A bevelling tool is steered by a roller that runs along the edge of the plate. It must enter a 22 mm hole. Heights are from its lower bearing's lower face.

Two 695 bearings, 13 mm outside and 4 mm wide, sit at 0 to 4 and 5.5 to 9.5. A 1.5 mm spacer, 7.5 mm across, parts their inner rings, and a nut clamps these. The inner rings turn at 6,000 rpm with the cutter while the roller rolls slowly. Just above, insert corners sweep round at 8.9 mm radius, no lower than 10.1. The bevel ends at 10.5 on the plate's side, and the roller should touch as close below it as it can. Side push is up to 250 N, among steel chips. 3,000 a year.

Steel edges and chips wear this part, so it is bearing steel 100Cr6 at 60 HRC, ground outside and in both bearing seats.

At 19 mm across it enters the hole with room to spare and leaves a 3 mm wall round the bearings. They are pressed in by 0.01 mm. Between them stands a web 1.35 mm thick, shorter than the 1.5 mm spacer, so tightening the nut never squeezes the outer rings against the web. Its 11.5 mm bore clears the spacer.

The rim reaches up to 10 mm, with only a 0.1 mm chamfer, so it runs on the plate from 0.6 mm below the bevel. Its inside is dished to give the insert corners room. The lower edge has a 0.6 mm chamfer to lead it into holes. The roller is turned from both ends, since the web blocks the way through.

The part in CadQuery (millimetres):

```python
"""Guide roller. The lower bearing's lower face, from which heights are counted, lies at z = 6.5."""

import cadquery as cq

RING_PRESS = 0.01
LOWER_BALL = (5, 13, 4, 6.5)
ROLLER_D, ROLLER_Z, ROLLER_TOP, ROLLER_RIM, ROLLER_SEAT = 19, 6.5, 16, 16.5, LOWER_BALL[1] - RING_PRESS  # the rim guides on 0.6 of uncut edge

# turned contours as (diameter, z), chamfers included
ROLLER_OUT = [(ROLLER_D - 2 * 0.6, ROLLER_Z), (ROLLER_D, ROLLER_Z + 0.6),
              (ROLLER_D, ROLLER_RIM - 0.1), (ROLLER_D - 2 * 0.1, ROLLER_RIM)]
ROLLER_IN = [(ROLLER_SEAT + 2 * 0.3, ROLLER_Z), (ROLLER_SEAT, ROLLER_Z + 0.3),
             (ROLLER_SEAT, 10.5), (11.5, 10.5), (11.5, 11.85), (ROLLER_SEAT, 11.85),
             (ROLLER_SEAT, ROLLER_TOP - 0.3), (ROLLER_SEAT + 2 * 0.3, ROLLER_TOP),
             (17, ROLLER_TOP), (18, ROLLER_RIM)]  # 695 seats, and room for the inserts' corners

result = (
    cq.Workplane("XZ")
    .polyline([(d / 2, z) for d, z in ROLLER_OUT + ROLLER_IN[::-1]])
    .close()
    .revolve(360, (0, 0, 0), (0, 1, 0))
)
```
